Nine cables and hoses, a bundle 16.6 mm across, pass through the hollow gear that rolls a robot's wrist, and something must shield them from its fast inner shaft. Take the gear's output face as z = 0, with the wrist on the +z side. The shaft's bore is 21 mm and turns at up to 3200 rpm. A lip seal for a 20 mm shaft stands still at z −48.5 to −44.5, and a fixed cable bush begins at z −50. The wrist's wall has a pocket 30.5 mm wide and 5 mm deep, then a 27 mm hole; the gear's face has a 28 mm hole. The shield turns with the wrist, ±185°, while the bundle twists and rubs inside. Build rate: 2000 a year.

Between a 16.6 mm bundle and a 21 mm spinning bore there is little room for a wall. The seal fixes the outside at 20 mm, which clears the shaft by 0.5 mm all round. A 17.5 mm bore then leaves the bundle almost 1 mm and the wall 1.25 mm.

A collar 5 mm thick is pressed into the wrist's pocket and shut in by the gear's face, so no screw is needed. From the collar the tube runs back 49.5 mm, which carries it through the seal and stops it 0.5 mm short of the bush.

The bundle bends away where it leaves on the wrist's side, so that mouth is rounded to 4 mm. At the rear the bundle twists past the bore's edge, and a sharp one would cut into it, so that edge is rounded to 0.5 mm. With the 0.4 mm chamfer outside, this leaves 0.35 mm of the wall's end flat.

I turn the tube from 6061. Bare, at about 95 HB, it would be too soft under a seal's lip, which wants at least 30 HRC, about 285 HB, so it is hard-anodised 0.03 mm thick and polished where the lip runs. Half of the layer grows outward: the outside is turned to 19.97 mm and the bore to 17.53 mm, and the layer brings them to 20 and 17.5 mm. The collar's rim is masked for its press fit. Its two flat faces are masked as well, or the layer would make it 5.03 mm thick in a 5 mm pocket and hold the wrist off the gear. Both the cables and the seal's lip rub on the anodised tube, so its wear is to be tested.

The part in OpenSCAD (millimetres):

```openscad
// Cable tube.

$fn = 96;

TUBE_COLLAR = [30.5, 5];
TUBE_D = 20;
TUBE_BORE = 17.5;
TUBE_LONG = 49.5;
MOUTH_R = 4;
REAR_R = 0.5;  // on the bore's rear edge, past which the bundle twists
PRESS = 0.06;
EDGE = 0.4;  // chamfer on the outer edges

// Points of an arc about c, from angle a to angle b.
function arc(c, r, a, b, n = $fn / 4) =
    [for (i = [0:n]) let (t = a + (b - a) * i / n) c + r * [cos(t), sin(t)]];

// Hard-anodised 0.03 thick, except on the collar's rim and flat faces, and polished under the seal's lip; the sizes are those over the layer.
tube_r = TUBE_D / 2;
collar_r = (TUBE_COLLAR[0] + PRESS) / 2;
bore_r = TUBE_BORE / 2;

CABLE_TUBE = concat(
    [
        [tube_r - EDGE, -TUBE_LONG],
        [tube_r, -TUBE_LONG + EDGE],
        [tube_r, 0],
        [collar_r - EDGE, 0],
        [collar_r, EDGE],
        [collar_r, TUBE_COLLAR[1] - EDGE],
        [collar_r - EDGE, TUBE_COLLAR[1]]
    ],
    arc([bore_r + MOUTH_R, TUBE_COLLAR[1] - MOUTH_R], MOUTH_R, 90, 180),
    arc([bore_r + REAR_R, -TUBE_LONG + REAR_R], REAR_R, 180, 270)
);

module tube() {
    rotate_extrude()
        polygon(CABLE_TUBE);
}

tube();
```
